Above the flange of a disposable syringe tip we need a sprung plate. It keeps the flange down on two hooks, and pushes the tip out when the hooks open. The datum is the flange's top face, on the tip's axis.

The flange is 23.8 to 24.0 mm across and 4 mm thick, and should be centred. A piston stem 10 mm wide passes through the middle. The hooks stand left and right, 11 mm wide, with their inner faces 12.05 mm from the axis. Two springs, 4 mm outside and 3 mm inside, press down at x ±9 mm with 8.5 N each. Their upper seats are 12.5 mm above the datum.

Guide ribs in the handle stand at x ±12.05 mm and, front and back, at y ±9.25 mm. Travel is 0.2 mm up and 3.5 mm down. With no tip in, the plate should rest on a floor 7.4 mm below the datum.

Plan on 20,000 a year, at 15 to 40 °C.

The plate slides in its guides and against the flange, so acetal suits it, injection moulded and parted under the plate.

It is 2 mm thick, with a 12 mm hole that leaves 1 mm around the stem. The springs press directly above the flange, so the plate hardly bends. Two tapered pins, 9.5 mm long, keep the springs upright and still clear their seats by 0.8 mm at the top of the travel.

Four legs, 2.8 mm square, stand at the corners, where they miss the hooks by 0.7 mm on each side. They do three jobs. Their inner faces are hollowed to a radius of 12.15 mm, which centres a 24.0 mm flange in the plate within 0.17 mm sideways and 0.23 mm front to back. Their outer faces run in the handle's ribs with 0.25 mm of play, so in the handle that flange can stand 0.48 mm off centre front to back, and one of 23.8 mm 0.63 mm. And at 3.9 mm long, they land on the floor after the plate has dropped 3.5 mm, so the springs can't push it out with the tip.

The part in CadQuery (millimetres):

```python
"""Abutment. The solid's origin is the datum, the flange's top face on the tip's axis.
FOOT, FLANGE_Z and PUSH_SEAT are heights above the handle's foot, which lies 10 mm below the datum."""

from math import radians, tan
import cadquery as cq

DRAFT = 0.6
FACE = -16.5
FOOT = 2.3
HOOK_W = 11
ABUTMENT = (23.6, 18)
ABUTMENT_T = 2
ABUTMENT_DROP = 3.5
PUSH_X = 9
PUSH_SEAT = 22.5
FLANGE_D = 24
FLANGE_Z = (6, 10)
STEM_W = 10

SLOPE = tan(radians(DRAFT))
SEAT_TOP = FLANGE_Z[1] + ABUTMENT_T
FITTED = {"Abutment spring": PUSH_SEAT - SEAT_TOP}


def floor_z(y):
    """The drafted top of the foot ring."""
    return FOOT + (y - FACE) * SLOPE


(w, d), leg = ABUTMENT, (ABUTMENT[1] - HOOK_W) / 2 - 0.7
abutment = (
    cq.Workplane("XY")
    .circle(w / 2 - 0.1)
    .extrude(ABUTMENT_T)
    .union(
        cq.Workplane("XY")
        .pushPoints([(0, -(d - leg) / 2), (0, (d - leg) / 2)])
        .rect(w, leg)
        .extrude(ABUTMENT_T)
    )
    .cut(cq.Workplane("XY").circle(STEM_W / 2 + 1).extrude(ABUTMENT_T))
)

# four legs centre the flange, and land on the foot ring when no tip is in
leg_h = FLANGE_Z[1] - ABUTMENT_DROP - floor_z(d / 2)
flange_r = FLANGE_D / 2 + 0.15
flange_room = cq.Solid.makeCone(
    flange_r, flange_r + leg_h * SLOPE, leg_h, cq.Vector(0, 0, 0), cq.Vector(0, 0, -1)
)
legs = (
    cq.Workplane("XY")
    .workplane(invert=True)
    .rarray(w - leg, d - leg, 2, 2)
    .rect(leg, leg)
    .extrude(leg_h, taper=DRAFT)
    .cut(cq.Workplane(obj=flange_room))
)

# carry the springs
peg = cq.Solid.makeCone(1.4, 1.25, FITTED["Abutment spring"] - 1)
pegs = (
    cq.Workplane("XY", origin=(0, 0, ABUTMENT_T))
    .pushPoints([(-PUSH_X, 0), (PUSH_X, 0)])
    .eachpoint(lambda loc: peg.moved(loc))
)

result = abutment.union(legs).union(pegs)
```
